In a solar security light, 60 LEDs shine from a flat board, and much of their light leaves sideways. This part must send it forward and hide the board. Datum: board centre, with heights above its top face.
- LEDs are 3.5 × 2.8 mm. Columns stand at x ±3.9, 11.7, 19.5, 27.3 and 35.1, with 4, 4, 6, 8 and 8 LEDs from y −21.9 up, 6.25 apart (5.85 in the columns of four). The top two at ±27.3 move in to ±25.5.
- A motion sensor 8.2 mm across stands at y 14.5, 2 mm high. It looks out up to 52 degrees off its axis through a dome with a 26 mm flange, 5 mm up.
- Two 2 mm pins at (0, ±29.5) rise 2 mm.
- Six wires are soldered on the board's top face, at (±2.1, 4.5), (−45.4, 4.9 and 9.1) and (45.4, −4.9 and −9.1).
- The housing leaves 96 × 66 mm. A clear cover, underside 5 mm up, is pressed on and welded by ultrasound.
- Board and reflector mustn't rattle.
- 100,000 a year.

White ABS reflects well without plating, and injection moulding forms all 60 windows in one shot.

The part is a shallow basin with a 1.2 mm floor on the board and sides sloping at 45 degrees, so sideways light turns forward. Each window is 4.2 × 3.4 mm, which leaves 0.3 mm or more round an LED. It has a straight land of 0.4 mm, then flares at 40 degrees. The narrowest web between two windows is still 1.1 mm wide at the top.

Round the sensor stands a hollow island with sloping walls, open 19 mm across at the top. That clears the sensor's view and leaves a rim behind the dome's flange. The hollow and the raised rim of the basin leave 3.5 mm of height for the solder joints.

The island's lower edge lies at y −1.8, 0.15 mm clear of the flares of the four windows next to it, at x ±3.9 and ±11.7. With the edge at y −2.2, those flares would run 0.25 mm under its sloping wall, and a mould that opens straight can't release that undercut.

The top stays 0.3 mm below the cover. Only four pips, 0.6 mm high, reach higher. They melt under the cover during its weld, and so press reflector and board down without a screw. Two sockets underneath fit the pins.

The part in CadQuery (millimetres):

```python
"""Centre reflector. z = 0 is the back of the lamp head's housing, 3.5 mm below the LED board's top face."""

import math

import cadquery as cq

CENTRE = (103, 73)  # width, height
DEPTH = 10
CORNER = 8
COVER_T = 1.5
LEDGE_Z = DEPTH - COVER_T
FLANGE_IN = 4.2
BASIN_IN = 8
FOOT_IN = 11.5
REFLECTOR_T, REFLECTOR_TOP = 1.2, LEDGE_Z - 0.3  # it stays clear of the cover
PIP_H, PIP_IN, PIP_Y = 0.6, 7, 18  # pips on a reflector melt down under the cover, and hold it and the LED board tight
BOARD_Z, BOARD_T = 2.5, 1
REFLECTOR_Z = BOARD_Z + BOARD_T
PIN_D, PIN_IN = 2, 7
WINDOW = (4.2, 3.4)  # takes a 2835 LED
WINDOW_LAND, WINDOW_FLARE = 0.4, 40
LED_X, LED_Y, LED_Y_MIDDLE, LED_TOP_X = 7.8, 6.25, 5.85, 25.5
SENSOR_Y = 14.5
DOME_D = 22
ISLAND = (38, 28.6, 32, -1.8)  # foot of the reflector's island, clear of the flares below it
ISLAND_DRAFT = 20


def outline(inset):
    """The face of the head, so far in from its edge."""
    width, height = CENTRE
    return (
        cq.Sketch()
        .rect(width - 2 * inset, height - 2 * inset)
        .vertices()
        .fillet(max(CORNER - inset, 1.5))
    )


def basin_loft(foot_in, top_in, z, height):
    return (
        cq.Workplane(origin=(0, 0, z))
        .placeSketch(outline(foot_in), outline(top_in).moved(cq.Location((0, 0, height))))
        .loft()
    )


def trapezoid(top, bottom, y_top, y_bottom, z, radius):
    points = [(-bottom / 2, y_bottom, z), (bottom / 2, y_bottom, z), (top / 2, y_top, z), (-top / 2, y_top, z)]
    wire = cq.Wire.makePolygon([cq.Vector(*p) for p in points], close=True)
    lower = sorted(wire.Vertices(), key=lambda v: v.Y)[:2]
    return cq.Workplane(origin=(0, 0, z)).newObject([wire.fillet2D(radius, lower)]).toPending()


def leds():
    half = [(LED_TOP_X if i == 3 and j > 5 else (i + 0.5) * LED_X, j * (LED_Y if n > 4 else LED_Y_MIDDLE) - 3.5 * LED_Y)
            for i, n in enumerate((4, 4, 6, 8, 8)) for j in range(n)]
    return [(side * x, y) for x, y in half for side in (-1, 1)]


def pins():
    return [(0, side * (CENTRE[1] / 2 - PIN_IN)) for side in (-1, 1)]


floor, under = REFLECTOR_Z + REFLECTOR_T, REFLECTOR_TOP - REFLECTOR_T

hollow = trapezoid(*ISLAND, REFLECTOR_Z, 3).offset2D(-0.9).extrude(under - REFLECTOR_Z, taper=ISLAND_DRAFT)
back = basin_loft(FOOT_IN - 0.5, BASIN_IN - 0.5, REFLECTOR_Z, under - REFLECTOR_Z).cut(hollow)

island = trapezoid(*ISLAND, floor, 3).extrude(REFLECTOR_TOP - floor, taper=ISLAND_DRAFT)
basin = basin_loft(FOOT_IN, BASIN_IN, floor, REFLECTOR_TOP - floor).cut(island)

flare_h = REFLECTOR_T - WINDOW_LAND
flare = 2 * flare_h * math.tan(math.radians(WINDOW_FLARE))
window = (
    cq.Workplane()
    .box(*WINDOW, WINDOW_LAND, centered=(True, True, False))
    .faces(">Z")
    .workplane()
    .rect(*WINDOW)
    .workplane(offset=flare_h)
    .rect(WINDOW[0] + flare, WINDOW[1] + flare)
    .loft(combine=True)
    .val()
)
windows = cq.Workplane(origin=(0, 0, REFLECTOR_Z)).pushPoints(leds()).eachpoint(lambda loc: window.moved(loc))

# sockets for the housing's pins
socket = cq.Solid.makeCone(PIN_D + 0.05, PIN_D + 0.1, under - REFLECTOR_Z)
bore = cq.Solid.makeCone(PIN_D / 2 + 0.1, PIN_D / 2 + 0.05, under - REFLECTOR_Z)
sockets = cq.Workplane(origin=(0, 0, REFLECTOR_Z)).pushPoints(pins()).eachpoint(lambda loc: socket.moved(loc))
bores = cq.Workplane(origin=(0, 0, REFLECTOR_Z)).pushPoints(pins()).eachpoint(lambda loc: bore.moved(loc))

pip = cq.Solid.makeCone(PIP_H, 0.1, PIP_H)
pips = (
    cq.Workplane(origin=(0, 0, REFLECTOR_TOP))
    .rarray(CENTRE[0] - 2 * PIP_IN, 2 * PIP_Y, 2, 2)
    .eachpoint(lambda loc: pip.moved(loc))
)

dome = cq.Workplane(origin=(0, SENSOR_Y, under)).circle(DOME_D / 2 - 1.5).extrude(REFLECTOR_T)

tray = (
    cq.Workplane(origin=(0, 0, under))
    .placeSketch(outline(FLANGE_IN))
    .extrude(REFLECTOR_T)
    .union(back)
    .union(sockets)
    .cut(bores)
    .union(pips)
    .cut(basin)
    .cut(windows)
    .cut(dome)
)

result = tray
```
